- A battery holder hangs on the flank of a small robot by a single screw. This part keeps it from turning and holds its front end.
- Datum: the holder's screw; distances run forward and up.
- On one side is a servo's flat plastic flank, from 11 to 33.8 mm ahead and from 11.3 mm below to 11.4 mm above.
- On the other side is the holder's flat back, which covers all of that area.
- The gap between them is 1.5 mm.
- A second screw is ruled out, as it would enter the servo's case.
- Loads: the holder and its cells weigh 28 g. A hand changing cells may pull outward with about 10 N.
- 6,000 a year, fitted by hand in a dry room.

With no room for a screw, the holder's front end has to be stuck to the servo. Double-sided foam tape does that without glue or curing time, and it takes up small errors in the gap. It is 1.5 mm thick, the same as the gap, so the holder sits parallel to the flank.

The pad is 12 × 14 mm. It is placed at the far end, where its lever about the screw is longest. A pull of 10 N spread evenly over 168 mm² is only 0.06 MPa. But a hand pulls at a cell, not at the pad's middle. The lower cell's axis is 5.8 mm below the screw and the pad's middle 4 mm above it, so the pull has a lever of 9.8 mm. Over the pad's 12 × 14² / 6 = 392 mm³ that adds 0.25 MPa at its lower edge, which makes 0.31 MPa for a pull at the cell's front end, level with the pad, where the screw takes next to none of it. Further back the screw takes its share, and the pad bears less. Acrylic foam tape bears about 0.5 MPa in a short pull and still holds, so the pad is cut from that kind; softer foams may tear.

Die cutting gives the outline in one stroke from tape on its liner. The corners have a 1 mm radius, so that they don't start to peel.

The part in build123d (millimetres):

```python
"""Side pad. The origin is the middle of its face on the servo, 27.8 mm ahead of the holder's screw and 4 mm above it.
x runs along the holder, y upright, z from the servo to the holder."""

from build123d import *

PAD_T, PAD_R, SIDE_PAD = 1.5, 1, (12, 14)

with BuildPart() as tape:
    with BuildSketch():
        RectangleRounded(*SIDE_PAD, PAD_R)
    extrude(amount=PAD_T)

result = tape.part
```
